Light plastic covers close the electronics bays of a drone. Each is screwed down onto two posts, which also set how far its foam gasket is squeezed.

- Distance from the bay's floor to the cover's underside at the post: 110 mm.
- Top: an M4 screw reaches 8.5 mm into the post.
- Bottom: an M4 screw from below reaches 9 mm in one bay, 10.5 mm in the other. One post should suit both.
- A 53 V circuit board ends 12 mm from the post's axis; satellite antennas and a compass stand in the other bay.
- The gasket and the wind lift the cover with up to 50 N a post.
- Quantity: 1,200 a year.

A metal post would be stronger than needed, and would stand beside live terminals and antennas. Acetal insulates, is invisible to radio and compass, and cuts threads cleanly. The post is 10 mm rod, faced to 110 mm and tapped at both ends; nothing else has to be machined.

Ten millimetres leaves 3 mm of plastic round an M4 thread and 7 mm of air to the board. At 50 N the section round the thread carries less than 1 MPa. Both threads are 12 mm deep, so the longest screw does not bottom and the post can go in either way up. The cover rests on the post's end face, and the length alone fixes the squeeze of the gasket, however hard the screw is turned.

CAD program (CadQuery, mm):

```python
"""Cover pillar."""

import cadquery as cq

PITCH = {3: 0.5, 4: 0.7, 5: 0.8, 6: 1.0, 8: 1.25, 10: 1.5, 12: 1.75, 20: 1.5}
PILLAR_D = 10
PILLAR_LENGTH = 110


def tapped(body, face, d, depth):
    """A blind thread of the given depth, drilled three pitches deeper."""
    body = body.faces(face).workplane().hole(d, depth)
    return body.faces(face).workplane().hole(d - PITCH[d], depth + 3 * PITCH[d])


piece = cq.Workplane("XY").circle(PILLAR_D / 2).extrude(PILLAR_LENGTH)
piece = tapped(piece, "<Z", 4, 12)
piece = tapped(piece, ">Z", 4, 12)

result = piece
```
